We need a stiffener for each long edge of a table-top station's deck. The deck is 2 mm perforated steel, 788 mm long, with both ends folded down (3 mm inside radius), which leaves 778 mm of flat between the bends. Take the middle of the long edge as datum. M4 studs point down at x = ±120 and ±360, 8.5 mm in from the edge, and project 8 mm below the deck. Rubber feet 14 mm high screw onto the outer studs, nuts onto the inner ones.

The deck's underside must end up 16 mm above the table, and nothing but the feet may touch the table. Other parts begin 16 mm in from the edge. Worst load: two people lift the station by its ends. It weighs up to 15 kg, so each edge carries 74 N spread along its length. Dry classroom, visible edge, 100 a year.

The deck edge needs depth, and there are only 16 mm under it. A 15 x 15 x 2 mm angle in 6063-T6 uses 15 of them and stays 1 mm off the table. Its flange has to be 2 mm thick, because 14 mm feet under it must bring the deck to 16 mm.

Lifted by the ends, the rail sees 74 N x 0.778 m / 8 = 7.2 N m. The angle's section modulus is about 110 mm³, so the stress is 65 MPa, safe for this alloy. On its own it would bow almost 6 mm; the deck clamped to it reduces that.

This is a stock section, so the work is sawing to 778 mm, which fills the flat between the bends, and drilling four 4.5 mm holes in a jig, 8.5 mm from the heel. The pattern is symmetrical, so one piece serves both edges. Powder coating finishes the visible leg.

CAD program (build123d, mm):

```python
"""Edge rail. Angle under a long edge of the deck; the origin is on its heel, at mid-length against the deck's underside, y points inward and z down."""

import math
from collections import namedtuple
from build123d import *

CLEAR = {3: 3.4, 4: 4.5, 5: 5.5}
SINK = {3: 6.8, 4: 9.1}
DRILL_POINT = 118
BASE_L = 788
PLATE_T, PLATE_R = 2, 3
EDGE_LEG, EDGE_T = 15, 2
EDGE_L = BASE_L - 2 * (PLATE_T + PLATE_R)
STUD_XS, STUD_INSET = (-360, -120, 120, 360), 8.5
UP = (0, 0, 1)


def facing(at, way):
    """A place whose z axis points along way."""
    return Plane(origin=at, z_dir=way).location


Drilled = namedtuple("Drilled", "at way d depth tap tap_depth pitch sink reamed", defaults=(0, 0, 0, 0, False))


def clearance(at, way, size, wall, sunk=False):
    return Drilled(at, way, CLEAR[size], wall + 0.5, sink=SINK[size] if sunk else 0)


def half_section(*points):
    """Half the section of a round piece, as radius and height."""
    with BuildSketch(Plane.XZ) as section:
        with BuildLine():
            Polyline(*points, close=True)
        make_face()
    return section.sketch


def drill(holes):
    """Cuts drilled, tapped and countersunk holes into the piece that is being built."""
    for hole in holes:
        r = hole.d / 2
        if hole.tap:
            mouth = [(hole.tap / 2, -1), (hole.tap / 2, hole.tap_depth), (r, hole.tap_depth)]
        elif hole.sink:
            mouth = [(hole.sink / 2, -1), (hole.sink / 2, 0), (r, hole.sink / 2 - r)]
        else:
            mouth = [(r, -1)]
        place = facing(hole.at, hole.way)
        section = half_section((0, -1), *mouth, (r, hole.depth), (0, hole.depth + r / math.tan(math.radians(DRILL_POINT / 2))))
        revolve(place * section, Axis(hole.at, hole.way), mode=Mode.SUBTRACT)


EDGE_HOLES = [clearance((x, STUD_INSET, 0), UP, 4, EDGE_T) for x in STUD_XS]

with BuildPart() as rail:
    with BuildSketch(Plane.YZ):
        Polygon((0, 0), (EDGE_LEG, 0), (EDGE_LEG, EDGE_T), (EDGE_T, EDGE_T), (EDGE_T, EDGE_LEG), (0, EDGE_LEG), align=None)  # angle section
    extrude(amount=EDGE_L / 2, both=True)
    drill(EDGE_HOLES)

result = rail.part
```
